Design the lower shell of a toy robot's head, about 78 mm wide. It turns by hand on the neck and holds visor, eye unit and ears. Neck axis at x = y = 0, y to the rear, z above the floor.

- Collar: bore 18.2 mm, deck at z 66.5 to stand on.
- A neck ring is held against the lower end at z 61.6 by two 2.3 mm tapping screws at x ±6. A four-way plug must pass down the neck.
- The crown meets it on an arched seam, z 103.4 in the middle and 99.8 at the ears. Four 1.5 mm pins of the crown enter this part from above, at x ±41, y −16.2 and 7.8.
- Ears come on from the sides and stand against this part at x ±39. Their notches, at y −16.2 and 7.8, clasp 1.6 mm of this part below z 99.6, out to x ±43.4.
- The ears' keys stand at z 92.6 on x ±15.5, y −4.2, each held by a 2.3 mm screw from below.
- Visor and a 1.1 mm eye baffle (front face y −21.5) drop in from above. The visor must show in front.
- Twist on the neck up to 0.35 N m. Glossy white outside. 100,000 a year.

The shell is moulded in ABS with a 1.5 mm wall, which gives a glossy white face without paint. The neck is a hollow spigot, 18 mm outside and about 15 inside. The bosses for the ring's screws stand at its sides, so the plug passes between them.

The ears' keys stand on two screw tubes about 25 mm tall. Alone they would be slender posts, so a 0.7 mm web ties each to the side wall. Four tabs, 5 mm wide and 1.6 thick, reach out for the ears to clasp.

Ribs behind the baffle's plane hold it against the visor, so neither needs a screw. Notches in the rim let the keys and the baffle's upper corners through.

The webs and the side ribs behind the baffle are 0.7 mm thick at the top, with 0.25° of draft. That keeps them within 0.9 mm where they meet the 1.5 mm wall below the ears, 60% of the wall. At 1 and 1.2 mm, with the 0.6° of the other ribs, they would be between 1.3 and 1.6 mm thick there and leave sink marks in the glossy face. With so little draft, their slots in the mould must be polished along the draw.

The mould opens upward, but the bevelled window faces forward, so a slide forms it.

The part in CadQuery (millimetres):

```python
"""Head bowl."""

import cadquery as cq
from math import copysign, cos, hypot, pi, radians, sin, tan

WALL = 1.5
RIB, RIB_DRAFT = 0.7, 0.25  # ribs on the glossy wall, kept within 60% of it against sink marks
DRAFT, SLIM_DRAFT = 1, 0.6  # degrees; the slim one on ribs, bores and faces that fit
GAP = 0.1  # between shells
FAR = 150  # the size of a cutter that runs right through
PILOT = 1.8
CLEAR = 2.5
HEAD_BORE = 4.7
BOSS = 4.8
TUBE = 7.1
DECK = 65
DECK_TOP = 66.5
NECK_R, NECK_FOOT_R = 23.2, 19.8
SPIGOT_D, SPIGOT_END, NECK_SCREW_X = 18, 61.6, 6
HEAD_MID = -6  # y of the head's widest line
BOWL = [(70.2, 24.8, -26.6, 23.6, 2.4, 2.2), (71.6, 27.5, -30, 24.8, 2.6, 2.2), (74, 31, -33.3, 26.6, 2.8, 2.3), (78, 34.4, -36.4, 29.1, 3, 2.4),
        (85, 37.1, -38.8, 32.2, 3.1, 2.5), (94, 38.2, -39.8, 34.2, 3.2, 2.6), (107, 38.7, -40.3, 35.2, 3.2, 2.6)]
SEAM_Z, SEAM_R, SEAM_TILT = 103.4, 210, 1.2  # the seam arches from ear to ear and rises to the front
WINDOW = [(0, 73.6), (10.7, 74), (18.8, 75.1), (26, 77.6), (31.2, 81.4), (34, 87), (34.8, 94), (33.4, 101), (30.5, 108)]  # half of it: x, z
WINDOW_Y, WINDOW_BEVEL = -27.5, 0.45
BAFFLE_Y = -21.5
BAFFLE_T = 1.1
HORN_FOOT = 98.3  # the baffle's upper corners lie in notches of the bowl's rim, under the crown
EYE_Z = 90
EAR_Y = -4.2
EAR_PAD = (35.2, 38.95)
EAR_PAD_Z = (88, 101)
EAR_RIBS = 6  # their pitch
CLASP_Y, CLASP_Z, CLASP_W, CLASP_T, CLASP_END, CLASP_PIN = 2 * EAR_RIBS, 99.6, 5, 1.6, 43.4, (41, 1.5)  # the pin: x, diameter
HEAD_SCREW, HEAD_JOINT = (15.5, EAR_Y), 92.6  # x, y; z where tube and key meet
KEY_W = 6.4


def peg(at, d, length, draft=SLIM_DRAFT):
    """A boss or a hole, d across at its start, which narrows by the draft; a negative draft widens it."""
    end = d / 2 - abs(length) * tan(radians(draft))
    return turned(at, [(0, 0), (d / 2, 0), (end, length), (0, length)])


def pilot(at, depth, d=PILOT):
    """The cored hole for a tapping screw, with its lead-in."""
    return turned(at, [(0, 0), (d / 2 + 0.25, 0), (d / 2, 0.3), (d / 2 - depth * tan(radians(SLIM_DRAFT)), depth), (0, depth)])


def turned(at, profile):
    """An upright solid of revolution from corners (radius, height)."""
    return cq.Workplane("XZ", origin=at).polyline(profile).close().revolve(360, (0, 0, 0), (0, 1, 0))


def block(z, x0, x1, y0, y1, length, draft=SLIM_DRAFT):
    """A rib or pocket on a level rectangle, which narrows by the draft over its length."""
    w, h, d = abs(x1 - x0), abs(y1 - y0), abs(length) * tan(radians(draft))
    return (
        cq.Workplane("XY", origin=((x0 + x1) / 2, (y0 + y1) / 2, z))
        .rect(w, h)
        .workplane(offset=length)
        .rect(w - 2 * d, h - 2 * d)
        .loft(ruled=True)
    )


def pair(part):
    return part.mirror("YZ", union=True)


def plan(z, half, front, back, n_front, n_back, mid):
    """A level outline of two half superellipses, which meet in their widest line at y = mid."""
    edges = []
    for deep, power in ((front - mid, n_front), (back - mid, n_back)):
        turns = [k * pi / 400 for k in range(401)]
        rise = [abs(sin(t)) ** (2 / power) if 0 < k < 400 else 0 for k, t in enumerate(turns)]
        fine = [cq.Vector(half * copysign(abs(cos(t)) ** (2 / power), cos(t)), mid + deep * r, z) for t, r in zip(turns, rise)]
        run = [0]
        for a, b in zip(fine, fine[1:]):
            run.append(run[-1] + (b - a).Length)
        points = [fine[0]]
        for k in range(1, 12):
            s = run[-1] * k / 12
            i = sum(1 for r in run if r <= s) - 1
            points.append(fine[i] + (fine[i + 1] - fine[i]) * ((s - run[i]) / (run[i + 1] - run[i])))
        points.append(fine[-1])
        ways = [cq.Vector(0, way * deep, 0).normalized() * (run[-1] / 12) for way in (1, -1)]
        edges.append(cq.Edge.makeSpline(points, tangents=ways, parameters=list(range(13)), scale=False))
    return cq.Wire.assembleEdges(edges)


def even(rows, count=16):
    """Rows at even steps, on curves that pass through the given ones and never overshoot them."""
    steps = [hypot(b[0] - a[0], max(abs(v - u) for u, v in zip(a[1:4], b[1:4]))) for a, b in zip(rows, rows[1:])]
    rates = [[(v - u) / h for u, v in zip(a, b)] for a, b, h in zip(rows, rows[1:], steps)]
    slopes = [rates[0], *([2 * p * q / (p + q) if p * q > 0 else 0 for p, q in zip(a, b)] for a, b in zip(rates, rates[1:])), rates[-1]]
    out = []
    for i in range(count):
        s, k = i * sum(steps) / (count - 1), 0
        while k < len(steps) - 1 and s > steps[k]:
            s, k = s - steps[k], k + 1
        t, h = s / steps[k], steps[k]
        out.append([(1 + 2 * t) * (1 - t) ** 2 * a + t * (1 - t) ** 2 * h * p + t * t * (3 - 2 * t) * b + t * t * (t - 1) * h * q
                    for a, b, p, q in zip(rows[k], rows[k + 1], slopes[k], slopes[k + 1])])
    return out


def hull(rows, inset, mid):
    """A smooth solid through the rows, inset under their surface."""
    rows, wires = even(rows), []
    for k, row in enumerate(rows):
        a, b = rows[max(k - 1, 0)], rows[min(k + 1, len(rows) - 1)]
        half, front, back = (row[i] - way * inset * hypot(1, (b[i] - a[i]) / (b[0] - a[0])) for i, way in ((1, 1), (2, -1), (3, 1)))
        wires.append(plan(row[0], half, front, back, *row[4:], mid))
    return cq.Workplane(obj=cq.Solid.makeLoft(wires))


def under_seam():
    """All that lies under the head's seam."""
    axis = cq.Plane(
        origin=(0, 0, SEAM_Z - SEAM_R),
        xDir=(1, 0, 0),
        normal=(0, cos(radians(SEAM_TILT)), sin(radians(-SEAM_TILT))),
    )
    return cq.Workplane(axis).workplane(offset=-FAR / 2).circle(SEAM_R).extrude(FAR)


def window():
    """The visor's opening with its bevel, drawn through the face."""
    wires, half_w, mid_z = [], max(x for x, _ in WINDOW), EYE_Z
    for y in (BAFFLE_Y - 0.5, -43):
        grow = WINDOW_BEVEL * (WINDOW_Y - y)
        half = [cq.Vector(x * (1 + grow / half_w), y, mid_z + (z - mid_z) * (1 + 0.6 * grow / (mid_z - WINDOW[0][1]))) for x, z in WINDOW]
        points = [cq.Vector(-p.x, y, p.z) for p in half[:0:-1]] + half
        wires.append(cq.Wire.assembleEdges([
            cq.Edge.makeSpline(points, parameters=list(range(len(points)))),
            cq.Edge.makeLine(points[-1], points[0]),
        ]))
    return cq.Workplane(obj=cq.Solid.makeLoft(wires, True))


def clasp_tabs():
    """The four tabs of the bowl that the ears clasp, bevelled at their tips."""
    face, back = CLASP_Z, CLASP_Z - CLASP_T
    tab = (
        cq.Workplane("XZ", origin=(0, EAR_Y, 0))
        .polyline([(EAR_PAD[0], face), (CLASP_END, face), (CLASP_END, back + 0.5), (CLASP_END - 0.9, back), (EAR_PAD[0], back)])
        .close()
        .extrude(CLASP_W / 2, both=True)
    )
    return pair(tab.translate((0, CLASP_Y, 0)).union(tab.translate((0, -CLASP_Y, 0))))


def neck_form(inset):
    foot, rim = DECK_TOP + 0.02 + inset, BOWL[0][0] + inset + 0.3
    return turned((0, 0, 0), [(0, foot), (NECK_FOOT_R - 0.4 * inset, foot), (NECK_R - 0.1 - inset, 69.4 + 0.5 * inset), (NECK_R - inset, rim), (0, rim)])


floor, behind = BOWL[0][0] + WALL, BAFFLE_Y + BAFFLE_T + GAP
neck_screw = (NECK_SCREW_X, 0, SPIGOT_END)

bowl = (
    hull(BOWL, 0, HEAD_MID)
    .union(pair(block(EAR_PAD_Z[1], EAR_PAD[0], EAR_PAD[1], EAR_Y - 9, EAR_Y + 9, EAR_PAD_Z[0] - EAR_PAD_Z[1])))
    .intersect(under_seam())
    .union(clasp_tabs())
    .union(neck_form(0))
    .union(peg((0, 0, DECK_TOP + 0.5), SPIGOT_D, SPIGOT_END - DECK_TOP - 0.5))
)

web = block(HEAD_JOINT - 2 * GAP, HEAD_SCREW[0], 42, EAR_Y - RIB / 2, EAR_Y + RIB / 2, -27, -RIB_DRAFT)  # ties each screw tube to the wall
cavity = (
    hull(BOWL, WALL, HEAD_MID)
    .intersect(cq.Workplane("XY", origin=(0, 0, floor)).box(90, 90, 106 - floor, centered=(True, True, False)))
    .union(neck_form(WALL))
    .union(peg((0, 0, SPIGOT_END), SPIGOT_D - 2 * WALL, 8, -SLIM_DRAFT))
    .cut(pair(web))
    .cut(pair(block(HORN_FOOT - 1, 32.5, 42, behind, behind + RIB, -24, -RIB_DRAFT)))  # behind the baffle
    .cut(pair(block(floor + 3, 13, 17, behind, behind + 1.2, -6, -SLIM_DRAFT)))
    .cut(pair(peg(neck_screw, BOSS, 8.6)))
)
bowl = bowl.cut(cavity).cut(window())

# The notches in the bowl's rim, for the keys of the ears and the horns of the baffle.
key = block(HEAD_JOINT - GAP, EAR_PAD[0] - 1, 42, EAR_Y - KEY_W / 2 - GAP, EAR_Y + KEY_W / 2 + GAP, 12, -DRAFT)
horn = block(HORN_FOOT - GAP, EAR_PAD[0] - 1, 42, BAFFLE_Y - GAP, BAFFLE_Y + BAFFLE_T + GAP, 6, -3)
bowl = bowl.cut(pair(key)).cut(pair(horn))

clasp_pins = (
    cq.Workplane("XY", origin=(0, EAR_Y, CLASP_Z))
    .rarray(2 * CLASP_PIN[0], 2 * CLASP_Y, 2, 2)
    .circle((CLASP_PIN[1] + 0.15) / 2)
    .extrude(-CLASP_T)
)
bowl = bowl.cut(clasp_pins)

length = HEAD_JOINT - DECK_TOP - 1
tube = turned(
    (*HEAD_SCREW, HEAD_JOINT),
    [(0, 0), (TUBE / 2 - 0.6, 0), (TUBE / 2, -0.4), (TUBE / 2 + length * tan(radians(SLIM_DRAFT)), -length), (0, -length)],
)
bowl = (
    bowl.union(pair(tube))
    .cut(pair(peg((*HEAD_SCREW, HEAD_JOINT - WALL), HEAD_BORE, DECK - HEAD_JOINT, -SLIM_DRAFT)))
    .cut(pair(peg((*HEAD_SCREW, HEAD_JOINT), CLEAR, -WALL, 0)))
    .cut(pair(pilot(neck_screw, 7.4)))
)

result = bowl
```
